All plugs of a welding robot enter through one plate at the rear of its cast base. Sizes are across from the middle, and up from the floor.

The base has an opening from −96 to +96, up to 91, and M6 threads at ±108, heights 28 and 84. A 1.9 mm floor plate, top at 8, closes the base below and ends at the same rear face.

Fit these:
- a power socket: cut-out 66 × 35, four M4 on 83 × 32, flange 93 × 43;
- an M16 signal socket at (14, 62), head Ø20;
- six M16 push buttons, nuts 19 across flats, at 34, 58 and 82 across, heights 47 and 77;
- a finger guard on two M4 posts at (46, 62) and (70, 62);
- an M4 earth screw.

People pull on the plugs and kick the plate. It needs 1,000 a year.

A flat steel plate does this job. S235 sheet, 3.04 mm thick, stands up to kicks and gives the M4 posts and earth screw about four threads each, so these need no nuts to hold them during assembly. All openings are laser-cut in one pass, and only three holes are tapped.

The plate is 236 mm wide, which covers the opening and leaves 10 mm from the centre of each M6 screw to the edge. It runs from 6.1 to 96 in height, so its lower edge also covers the edge of the floor plate.

Guard and signal socket fill the right half. The power socket goes to the left at (−44, 62). Its flange then ends 1.5 mm from the signal socket's head, which is close but clear. The earth screw sits under it at (−70, 24). Barrel holes are 16.2 mm for the M16 threads.

The part in CadQuery (millimetres):

```python
"""Connector plate."""

import cadquery as cq

CLEAR = {3: 3.4, 4: 4.5, 5: 5.5, 6: 6.6, 8: 9, 10: 11, 16: 18}
THIN_SHEET = 1.9
SHEET = 3.04
BASE_SOLE = 8
PANEL_BOLTS = [(y, z) for y in (-108, 108) for z in (28, 84)]
PANEL_HALF = 118
PANEL_TOP = 96
BARREL_HOLE = 16.2
POWER_AT, SIGNAL_AT, EARTH_AT = (-44, 62), (14, 62), (-70, 24)
RELEASE_SPOTS = [(y, z) for z in (77, 47) for y in (34, 58, 82)[::1 if z > 62 else -1]]
POWER_BOLTS = [(POWER_AT[0] + y, POWER_AT[1] + z) for y in (-41.5, 41.5) for z in (-16, 16)]  # size 10 B housing
GUARD_BOLTS = [((a[0] + b[0]) / 2, SIGNAL_AT[1]) for a, b in zip(RELEASE_SPOTS[:2], RELEASE_SPOTS[1:])]
TAP = 4  # thread of the earth and guard screws, right through the sheet

panel_bottom = BASE_SOLE - THIN_SHEET

power_window = (
    cq.Workplane("XY")
    .center(*POWER_AT)
    .rect(66, 35)
    .extrude(SHEET)
    .edges("|Z")
    .fillet(2)
)

plate = (
    cq.Workplane("XY")
    .center(0, (panel_bottom + PANEL_TOP) / 2)
    .rect(2 * PANEL_HALF, PANEL_TOP - panel_bottom)
    .extrude(SHEET)
    .edges("|Z")
    .fillet(6)
    .cut(power_window)
)

result = (
    plate.faces(">Z")
    .workplane(origin=(0, 0, 0))
    .pushPoints([SIGNAL_AT, *RELEASE_SPOTS])
    .hole(BARREL_HOLE)
    .pushPoints(POWER_BOLTS)
    .hole(CLEAR[4])
    .pushPoints(PANEL_BOLTS)
    .hole(CLEAR[6])
    .pushPoints([EARTH_AT, *GUARD_BOLTS])
    .hole(TAP)
)
```
